- Turns a door handle's quarter turn into the 20 mm lift of a latch bolt.
- Datum: the spindle's axis, with the arm hanging straight down when latched.
- Spindle end: 11.92 mm round with two upright flats 7.92 mm apart. The flats run 7.5 mm from a shoulder to the end; an M5 screw with a 15 mm washer holds the crank on.
- Bolt: has a level slot for a 10 mm dowel pin, which this part must hold firmly. The pin reaches 15 mm out behind it.
- Stops: two fixed blocks, one for each end of the turn. Each meets the arm's flank 10 mm from its centreline, between 18 and 28 mm from the axis.
- Worst load: 19.5 N m from the handle against a stop.
- Inside a dry door; 300 a year.

A quarter turn from straight down to level lifts the pin by its own radius, so the pin sits 20 mm from the axis. Straight down is dead centre, where a push on the bolt cannot turn the handle.

The stops fix the arm's width at 20 mm. It runs 30 mm down from the axis, so its straight flank covers the whole stop. The stop's force is 19,500 / 23 = 850 N.

The spindle's flats work hardest. They press on the hole with about 100 MPa on average, and more at the corners, so I choose S355. A 24 mm round about the axis leaves 7.9 mm of metal beside each flat.

The plate is 8 mm thick, 0.5 mm more than the flats are long, so the washer clamps it against the shoulder. It is laser cut flat. Only the pin's hole is reamed, to 9.97 mm, for a press fit. Then it is tumbled and zinc plated.

CAD program (CadQuery, mm):

```python
"""Crank."""

import cadquery as cq

SPINDLE_D = 12
SPINDLE_FLATS = 8
THROW = 20
CRANK_W = 20
CRANK_T = 8
CRANK_PIN = 10
PIN_FIT = 0.03

arm = (
    cq.Workplane("XY")
    .moveTo(0, -(THROW + CRANK_W / 2) / 2)
    .rect(CRANK_W, THROW + CRANK_W / 2)
    .extrude(-CRANK_T)
    .edges("|Z")
    .fillet(1.5)
)
pin_hole = (
    cq.Workplane("XY")
    .moveTo(0, -THROW)
    .circle((CRANK_PIN - PIN_FIT) / 2)
    .extrude(-CRANK_T)
)
spindle_hole = (
    cq.Workplane("XY")
    .circle(SPINDLE_D / 2 + 0.1)
    .extrude(-CRANK_T)
    .intersect(
        cq.Workplane("XY")
        .rect(SPINDLE_FLATS + 0.2, 2 * SPINDLE_D)
        .extrude(-CRANK_T)
    )
)

crank = (
    cq.Workplane("XY")
    .circle(12)
    .extrude(-CRANK_T)
    .union(arm)
    .cut(pin_hole)
    .cut(spindle_hole)
)

result = crank
```
